A bonnet, removed for cleaning, closes the side of a DN200 vacuum valve and houses its open 224 mm plate. From the bore axis and underside, in mm, the joint face of the 72 high body lies at x -160, with four M6 threads at y -134 and 175, z 7 and 65, two 6 mm guide pins at y -100 and 140, z 66, standing out 18, and a land for an O-ring of 3.5 cord on an oblong 342 x 42.5 with 12 corners, centred at y 16, z 36. The open plate is centred at x -217, y -2, from z 38 to 50.5, and only 212 across above z 47.5; a 5 mm pin at x -167, y 0, hangs to z 21 from a strip at z 31 reaching x -250 and must not move sideways; outside sit a heating mat, a plug on two M3 screws in the front wall at x -167.5, z 8.5 and 27.5, and a jacket on M3 screws, one on top at x -351, y 2 and two underneath at x -171, y -100 and 140; it bears 120 °C, argon, nitrogen, CF4, SF6 and 0.2 bar outward; 400 a year.

Fitters take this part off for every cleaning, so it has to slide on easily and keep its seal in place. It is milled from 6061-T6 plate, with the plate's room cut from the joint face.

The room runs from z 26 to 52.5. Its 13 mm corner radii suit a large cutter and leave 2 mm at the parked plate's edge. The O-ring lies in a dovetail 2.7 mm deep, which squeezes it 23 %. The groove's mouth is 3.1 mm wide against 3.5 mm of cord, so the ring cannot drop out of the upright face. A 6.5 mm hole lets the dovetail cutter in.

Pressure pushes with only 0.02 × 342 × 42.5 = 290 N. Squeezing the O-ring takes more, about 4 N/mm × 750 mm = 3 kN, but four M6 screws clamp with some 6 kN each and are plenty. They pass lugs 16 mm thick, with open corners behind for their heads. No milling cutter can leave a corner sharp where three faces meet, so each has an upright radius of 2.5 mm. The heads stand 3 mm from the wall and clear the radius by 0.5 mm. The 6.3 mm guide holes, 20 mm deep, clear the pins. A notch 7 mm wide leaves the locking pin 1 mm each side. That lets the ring it locks turn by 0.3°, and the ring comes free only near 5°.

CAD program (CadQuery, mm):

```python
"""Bonnet."""

from math import acos, atan2, cos, hypot, radians, sin, tan
import cadquery as cq

FLANGE_R = 150
BODY_H = 72
JOINT_X = -160
FRONT_Y = -160
METAL = [(0, 0, FLANGE_R), (-105, 135, 90), (-142, 135, 90), (-235, 0, 123), (-165, -30, 130), (-32, -30, 130)]
FLOOR = 26
PARKING = [(-120, 0, 151), (-217, -2, 118), (-165, -33, 116)]  # room for the open plate
PARKING_H, PARKING_CORNER = 26.5, 13
MOUTH, MOUTH_SEAL = (16, 36), (342, 42.5, 12)  # middle; length, height and corner along the bonnet seal
GUIDE_PINS, GUIDE_PIN = [(-100, 66), (140, 66)], (6, 30, 12)  # carry the bonnet while it is screwed on: size, length, depth
GUIDE_HOLE = GUIDE_PIN[0] + 0.3, GUIDE_PIN[1] - GUIDE_PIN[2] + 2
BONNET_SCREWS = [(y, z) for y in (-134, 175) for z in (7, 65)]
BONNET_LUG, NOTCH_H, NOTCH_SIDE, NOTCH_CORNER = 16, 13, 8, 2.5  # the corner is a milling cutter's, and clears the screw head
GROOVE_H = 2.7
DOVETAIL_W = 6.2
DOVETAIL_ANGLE = 60
ENTRY_D = 6.5
DOVETAIL_MOUTH = DOVETAIL_W - 2 * GROOVE_H / tan(radians(DOVETAIL_ANGLE))
KEEP_W = 7
KEEP_Z = 19.5
KEEP_DEPTH = 12
BONNET_SPACERS = [(-351, 2)]
UNDER_SPACERS = [(-171, -100), (-171, 140)]  # under the bonnet
BOX_AT = (-115, -175.5, 40)
LEADS_Y = -22
PLUG_L = 15
COUPLER_HOLES = 19
JOINT = cq.Plane.named("YZ", (JOINT_X, 0, 0))
WALL = cq.Plane.named("XZ", (0, FRONT_Y, 0))
COUPLER_SCREWS = [(JOINT_X - PLUG_L / 2, BOX_AT[2] + LEADS_Y + side * COUPLER_HOLES / 2) for side in (-1, 1)]
CLEAR = {3: 3.4, 4: 4.5, 5: 5.5, 6: 6.6, 8: 9}


def level(z):
    """The horizontal plane at a height."""
    return cq.Plane.named("XY", (0, 0, z))


def belt(plane, circles):
    """The outline of a belt that runs anticlockwise round the circles."""
    spans = []
    for (x0, y0, r0), (x1, y1, r1) in zip(circles, circles[1:] + circles[:1]):
        angle = atan2(y1 - y0, x1 - x0) - acos((r0 - r1) / hypot(x1 - x0, y1 - y0))
        c, s = cos(angle), sin(angle)
        spans.append(((x0 + r0 * c, y0 + r0 * s), (x1 + r1 * c, y1 + r1 * s)))
    outline = cq.Workplane(plane).moveTo(*spans[0][0])
    for (_, end), (onward, _) in zip(spans, spans[1:] + spans[:1]):
        outline = outline.lineTo(*end).tangentArcPoint(onward, relative=False)
    return outline.close()


def bores(plane, places, d, depth):
    """Holes that go down from a plane, or up if the depth is negative."""
    return cq.Workplane(plane).pushPoints(places).circle(d / 2).extrude(-depth)


def dovetail(middle, face):
    """The corners of a dovetail groove's section."""
    return [(middle + w / 2, face - h) for w, h in [(DOVETAIL_MOUTH, 0), (DOVETAIL_W, GROOVE_H), (-DOVETAIL_W, GROOVE_H), (-DOVETAIL_MOUTH, 0)]]


def mouth_seal():
    """The line of the bonnet's seal, and the middle of its lower run."""
    length, height, r = MOUTH_SEAL
    start = (MOUTH[0], MOUTH[1] - height / 2)
    path = (
        cq.Workplane(JOINT)
        .moveTo(*start)
        .hLine(length / 2 - r)
        .tangentArcPoint((r, r))
        .vLine(height - 2 * r)
        .tangentArcPoint((-r, r))
        .hLine(2 * r - length)
        .tangentArcPoint((-r, -r))
        .vLine(2 * r - height)
        .tangentArcPoint((r, -r))
        .close()
    )
    return path, start


def bonnet_notches():
    """Two opposite corners of the room behind each bonnet screw."""
    return [((-400, *low), (JOINT_X - BONNET_LUG, *high)) for y, z in BONNET_SCREWS
            for low, high in [zip((-200, y + NOTCH_SIDE) if y < 0 else (y - NOTCH_SIDE, 250),
                                  (-5, NOTCH_H) if z < NOTCH_H else (BODY_H - NOTCH_H, BODY_H + 5))]]


bonnet = belt(level(0), METAL).extrude(BODY_H)
bonnet = bonnet.cut(cq.Workplane(JOINT).rect(1000, 1000).extrude(1000))

room = belt(level(FLOOR), PARKING).extrude(PARKING_H).faces("|Z").edges().fillet(PARKING_CORNER)
bonnet = bonnet.cut(room)

path, entry = mouth_seal()
across = cq.Plane(origin=(JOINT_X, *entry), xDir=(0, 0, 1), normal=(0, 1, 0))
groove = cq.Workplane(across).polyline(dovetail(0, 0)).close().sweep(path)
bonnet = bonnet.cut(groove).cut(bores(JOINT, [entry], ENTRY_D, GROOVE_H))

keep = (
    cq.Workplane("YZ", origin=(JOINT_X, 0, FLOOR))
    .rect(KEEP_W, 2 * (FLOOR - KEEP_Z))
    .extrude(-KEEP_DEPTH)
    .edges("|X")
    .fillet(2)
)
bonnet = bonnet.cut(keep)

for low, high in bonnet_notches():
    size = [b - a for a, b in zip(low, high)]
    notch = cq.Workplane("XY").box(*size, centered=False).edges("|Z").fillet(NOTCH_CORNER)
    bonnet = bonnet.cut(notch.translate(low))

bonnet = (
    bonnet.cut(bores(JOINT, BONNET_SCREWS, CLEAR[6], BONNET_LUG))
    .cut(bores(JOINT, GUIDE_PINS, *GUIDE_HOLE))
    .cut(bores(level(BODY_H), BONNET_SPACERS, 3, 9))
    .cut(bores(level(0), UNDER_SPACERS, 3, -9))
    .cut(bores(WALL, COUPLER_SCREWS, 3, 5.5))
)

result = bonnet
```
